Needed: the stationary contact of a 250 A breaker, 360,000 a year. It closes against a silver-tin oxide contact that is 7 mm high and 6 mm wide and centred on it, pressed on with 15 to 19 N. It must carry the rated current, start an arc of up to 18 kA at 600 V and not weld.

It is joined to the flat of an 18 mm wide copper bar, and the two contacts must meet 2 mm in front of that flat. From the contact's centre, the flat starts 3.5 mm below, where the bar bends away. An insulating wall stands 4.6 mm below. A steel arc runner starts 4.1 mm above. The channel is 8.8 mm wide.

Material is the costly item here.

The contact has to conduct well at low force and face an unlike material to resist welding, so I choose AgNi against the silver-tin oxide. Whether the pair stays free at full fault current must be tested.

A plain block can be pressed from powder and sintered to size with almost no silver wasted. It is then brazed to the bar.

The face is 8 × 8 mm. That leaves 0.5 mm above and below the moving contact and 1 mm at each side, so a small misalignment still lands on silver. It also brings the edge to within 0.1 mm of the runner, so the arc's foot can step across. The lower edge overhangs the bar's flat by 0.5 mm.

The thickness is the 2 mm between the bar and the meeting plane. The block holds about 128 mm³, or 1.3 g, so a larger face would soon cost more than it gives. The corners have a 0.5 mm radius.

CAD program (build123d, mm):

```python
"""Fixed contact."""

from contextlib import contextmanager
from build123d import *

TIP_T = 2
FIXED_TIP = 8


@contextmanager
def extruded(start, end, mode=Mode.ADD, plane=Plane.XY, taper=0):
    """Extrudes the sketch that is drawn inside it from one level over the plane to another."""
    with BuildSketch(mode=Mode.PRIVATE) as sketch:
        yield sketch
    solids = extrude(sketch.sketch, abs(end - start), dir=(0, 0, 1), mode=Mode.PRIVATE).solids()
    if taper:
        solids = [s.draft(s.faces().filter_by(Plane.XY, reverse=True), Plane.XY, taper) for s in solids]
    add([plane.offset(start).location * (s if end > start else s.mirror(Plane.XY)) for s in solids], mode=mode)


length = FIXED_TIP
width = FIXED_TIP
thickness = TIP_T

with BuildPart() as tip:
    with extruded(0, thickness):
        RectangleRounded(length, width, 0.5)

result = tip.part
```
